A winch stands on a load cell that senses the pull of its ropes. The cell is a beam bolted to a plate below at one end and to the winch's plate above at the other. Something must hold each plate off the beam, or it can't bend and won't measure.

Requirements:

- The beam is 130 mm long and 30 mm wide. Each end has two M6 threads 15 mm apart across the beam, 12 mm from the end.
- The sensing window reaches 22 mm either side of the beam's middle. Nothing may touch the beam there.
- The rope pull is up to 560 N, carried by the M6 screws, which also clamp this piece.
- The seat must be flat and hard enough not to creep, as the reading depends on it.
- Two are used in each winch, four a year.

A flat pad between beam and plate is enough. I make it 30 x 25 x 5 mm with two 6.6 mm holes 15 mm apart, laser-cut from 6061-T6 sheet and tumbled to take off the burr. A metal pad doesn't creep under the screws as a plastic one would.

The 5 mm thickness is the free gap between beam and plate. The width matches the beam. In length the pad reaches 12.5 mm either side of the screws, so its inner edge is 40.5 mm from the beam's middle and 18.5 mm clear of the window.

There are 8.4 mm of metal between the holes and 4.2 mm outside each. The pad is symmetrical, so it can't be fitted the wrong way round, and the same piece serves above and below the beam.

CAD program (build123d, mm):

```python
"""Load spacer."""

from build123d import *

CLEAR = {3: 3.4, 4: 4.5, 5: 5.5, 6: 6.6, 8: 9}
LOAD_HOLES = (15, 106)
LOAD_PAD = (30, 25, 5)
LOAD_SCREWS = (-LOAD_HOLES[0] / 2, LOAD_HOLES[0] / 2)
size = LOAD_PAD
holes = [(x, 0, CLEAR[6]) for x in LOAD_SCREWS]
centre = (0, 0)
corner = 2

with BuildPart() as part:
    with BuildSketch():
        with Locations(centre):
            RectangleRounded(size[0], size[1], corner)
        for x, y, d in holes:
            with Locations((x, y)):
                Circle(d / 2, mode=Mode.SUBTRACT)
    extrude(amount=size[2])

result = part.part
```
